This part closes the lower front of a laser cutter's bed and carries a line of light along it.

Positions are from the centreline, the machine's front face and the floor. The panel's face lies 60 mm behind the front face. It begins at a light pillar 374 mm left of centre, and has to turn the right corner onto a side face at 1015 mm, where the next panel starts 212 mm back. The bed's tubes are 95 mm behind the front face and reach 995 mm to the right, from 105 to 550 mm high. A shelf lies over the panel at 552 mm.

An LED bar, 1290 mm long, 24 mm high and 8 mm deep, is taped behind the panel, centred at 166 mm height. A 30 mm high diffuser is taped over it outside. Expect kicks and floor dirt. The panel hangs on two angles screwed to the bed.

The light has to pass through the sheet without cutting it in two. Six slots, each 203 x 12 mm, lie in a row at 166 mm height, and 12 mm bridges between them keep the panel in one piece. The 30 mm diffuser covers the slots with 9 mm to spare above and below for its tape.

The panel is 1.9 mm DC01, 448 mm high, from just under the bed's tubes to 1 mm below the shelf. It is laser-cut flat, then its right corner is rolled to a 60 mm radius, so front and side are one sheet and the diffuser can follow round. The flat front leaves 33 mm to the bed, enough for the LED bar and its lead.

The two angles are welded inside, top and bottom, so a kick goes into the bed. Edges are broken by 0.3 mm and the panel is powder coated black.

CAD program (CadQuery, mm):

```python
"""Front panel."""

import cadquery as cq

SKIN = 1.9
BED_BOTTOM, BED_TOP = 105, 550
RETURN_Y = 210
PILLAR_X = (-455, -374)
BLACK_X, BLACK_Y, BLACK_R = 1015, 60, 60
LIGHT_Z = 166
LIGHT_SLOT = 12


def light_slots(start, end):
    count = round((end - start) / 200)
    step = (end - start) / count
    return (
        cq.Workplane("XZ", origin=((start + end) / 2, BLACK_Y, LIGHT_Z))
        .rarray(step, 1, count, 1)
        .rect(step - 12, LIGHT_SLOT)
        .extrude(-SKIN)
        .edges("|Y")
        .fillet(3)
    )


panel = (
    cq.Workplane("XY", origin=(0, 0, BED_BOTTOM - SKIN))
    .moveTo(PILLAR_X[1], BLACK_Y)
    .lineTo(BLACK_X - BLACK_R, BLACK_Y)
    .tangentArcPoint((BLACK_X, BLACK_Y + BLACK_R), relative=False)
    .lineTo(BLACK_X, RETURN_Y)
    .lineTo(BLACK_X - SKIN, RETURN_Y)
    .lineTo(BLACK_X - SKIN, BLACK_Y + BLACK_R)
    .tangentArcPoint((BLACK_X - BLACK_R, BLACK_Y + SKIN), relative=False)
    .lineTo(PILLAR_X[1], BLACK_Y + SKIN)
    .close()
    .extrude(BED_TOP + 1 - (BED_BOTTOM - SKIN))
    .cut(light_slots(PILLAR_X[1] + 20, BLACK_X - BLACK_R - 20))
)

result = panel
```
